Wanted: the frame-side half of a small wheel that carries and guides a track. It must hold to the outer half for good, and the pair spins on a fixed 6 mm steel sleeve.

With z = 0 on the frame plate and z outboard, a 12 mm washer's face at z = 1 limits the wheel inboard, and a screw head stops the outer half after 0.2 mm outboard. The outer half has a stem of up to 9.28 mm diameter from z = 11.6 to a shoulder at z = 17, and its own bearing land is centred at z = 24.4. The track runs on a 50 mm diameter, with its body starting at z = 7.5. Its inner horns have their guiding faces at z = 14 and reach in to a radius of 20 mm.

The rim may take 40 N at z = 10. The wheel needs 0.2 mm of end float at the washer. It runs dry. We need 18,000 a year.

I mould this half in acetal, which slides on steel without grease. It is a dish hollow toward the frame, with 1.6 mm walls and no undercut.

The rim is 50 mm across from z = 6 to 13.7, leaving the horns 0.3 mm. The face beside them is flat from a radius of 19.5 mm outward, so the horn tips at 20 mm stay on it. The rim's corner has a 0.5 mm chamfer as a lead-in.

The hub starts at z = 1.2, which gives the float at the washer. Its bearing land is 6.15 mm in bore and 5 mm long. The 40 N rim load puts 40 x 14.4 / 20.7 = 28 N on it, or 0.9 MPa.

The socket for the stem is 6 mm deep, and 9.2 mm across in its outer 3 mm, where it is a 0.08 mm press. It stops on the shoulder at z = 17, which sets the groove's width. Acetal creeps, so the press will slacken in time. The halves still can't come apart: between washer and screw head they can part by 0.2 + 0.2 = 0.4 mm at most, and the stem reaches 5.4 mm into the socket.

The model, in build123d:

```python
"""Wheel inner disc. A dish that is hollow toward the side plate; its socket is pressed on the outer disc's stem, and its flat face guides the inner horns."""

from build123d import *

HORN_H = 5
WHEEL_D = 50
WHEEL_OUT, WHEEL_W = 41, 35
WHEEL_WALL = 1.6
RIM_W, INNER_RIM_W, RIM_LEAD = 9.5, 7.7, 0.5  # both rims are chamfered toward the groove
AXLE_WASHER_T = 1
AXLE_BORE, BORE_LAND, BORE_RELIEF = 6.15, 5, 0.15  # a straight land at the hub's inboard end, relieved from there to the socket
WAIST_D, WAIST_END, WAIST_GRIP = 9.2, 11, 6  # the socket for the outer disc's stem: diameter, z of its floor, depth
END_PLAY = 0.2  # at each end of the hub, set by the sleeve's length
HUB_END = AXLE_WASHER_T + END_PLAY
GROOVE = (WHEEL_OUT - WHEEL_W + INNER_RIM_W, WHEEL_OUT - RIM_W)  # between a wheel's rims


def section(points):
    """A half section in the XZ plane, from corners (r, z) or (r, z, radius)."""
    with BuildSketch() as sketch:
        Polygon(*[p[:2] for p in points], align=None)
        for p in points:
            if len(p) == 3:
                fillet(sketch.vertices().sort_by_distance((p[0], p[1], 0))[0], p[2])
    return Plane.XZ * sketch.face()


RIM_R = WHEEL_D / 2
WAIST_SEAT = WAIST_END + WAIST_GRIP
GUIDE_R = RIM_R - HORN_H - 0.5

wall, socket, bore = WHEEL_WALL, WAIST_D / 2, AXLE_BORE / 2
start, end, mouth, land = WHEEL_OUT - WHEEL_W, GROOVE[0], WAIST_SEAT, HUB_END + BORE_LAND
with BuildPart() as disc:
    revolve(section([
        (bore + BORE_RELIEF + 0.05, WAIST_END), (socket - 0.1, WAIST_END, 0.3), (socket, mouth - 3), (socket, mouth - 0.3), (socket + 0.3, mouth),
        (socket + 3, mouth), (GUIDE_R, end), (RIM_R - 0.1 - RIM_LEAD, end), (RIM_R - 0.1, end - RIM_LEAD), (RIM_R, start), (RIM_R - wall, start),
        (RIM_R - wall - 0.15, end - wall, 0.5), (GUIDE_R - 0.2, end - wall), (socket + wall + 0.1, mouth - wall, 0.6),
        (socket + wall, WAIST_END - wall, 0.8), (bore + wall + 0.15, WAIST_END - wall, 0.3), (bore + wall, HUB_END),
        (bore + 0.3, HUB_END), (bore, HUB_END + 0.3), (bore, land), (bore + BORE_RELIEF, land + 0.5)]), Axis.Z)

result = disc.part
```
